An insulating tube is needed between each leg of a transformer core and the low-voltage winding round it. It also serves as the base on which that winding is made.

Measured from the leg's centre:
- The leg is 90 mm wide and 120 mm deep, of stacked steel. Wedges, 50 mm wide and 6 mm thick in all, are driven in at front and rear after the coil is lowered.
- The winding is 340 mm high. It bears directly on the tube's two sides; at front and rear, spacers 10 mm thick at ±32 mm stand between.
- The core window is 380 mm high, with the winding at mid-height.
- Outside, the tube may not exceed 100 x 140 mm.
- Working voltage 120 V to the earthed core, impulse test 10 kV; winding at up to 190 °C.

Annual need: 4,500.

Heat rules out most cheap tubes: the winding lies against this one at up to 190 °C. Aramid sheet stands that, and winding it on a mandrel gives a closed rectangular tube with no joint along a corner.

The bore is 94 x 132 mm. That leaves 2 mm beside the leg for an uneven stack, and exactly the 6 mm that the wedges fill at front and rear. A wall of 2 mm insulates the winding and spreads the wedges' pressure. The outside comes to 98 x 136 mm.

Height is a matter of creepage. At 370 mm, the tube stands 15 mm beyond the winding at both ends, so a surface discharge has to go round its edge. It still clears the window by 5 mm top and bottom. The inner corners have a 2 mm radius, which the sheet can follow without cracking.

The part in OpenSCAD (millimetres):

```openscad
// Coil sleeve.

$fn = 96;

LEG = 90;
STACK = 120;
BOARD_T = 6;  // the wedges between leg and tube, at front and at rear
TUBE_H = 370;
SLEEVE_T = 2;
BORE_X = LEG / 2 + 2;
BORE_Y = STACK / 2 + BOARD_T;
BORE_R = 2;
eps = 0.01;

module rounded_rectangle(x, y, r) {
    hull()
        for (sx = [-1, 1], sy = [-1, 1])
            translate([sx * (x / 2 - r), sy * (y / 2 - r)])
                circle(r);
}

module tube(x, y, r, build, height) {
    difference() {
        linear_extrude(height, center = true)
            rounded_rectangle(2 * (x + build), 2 * (y + build), r + build);
        linear_extrude(height + 2 * eps, center = true)
            rounded_rectangle(2 * x, 2 * y, r);
    }
}

tube(BORE_X, BORE_Y, BORE_R, SLEEVE_T, TUBE_H);
```
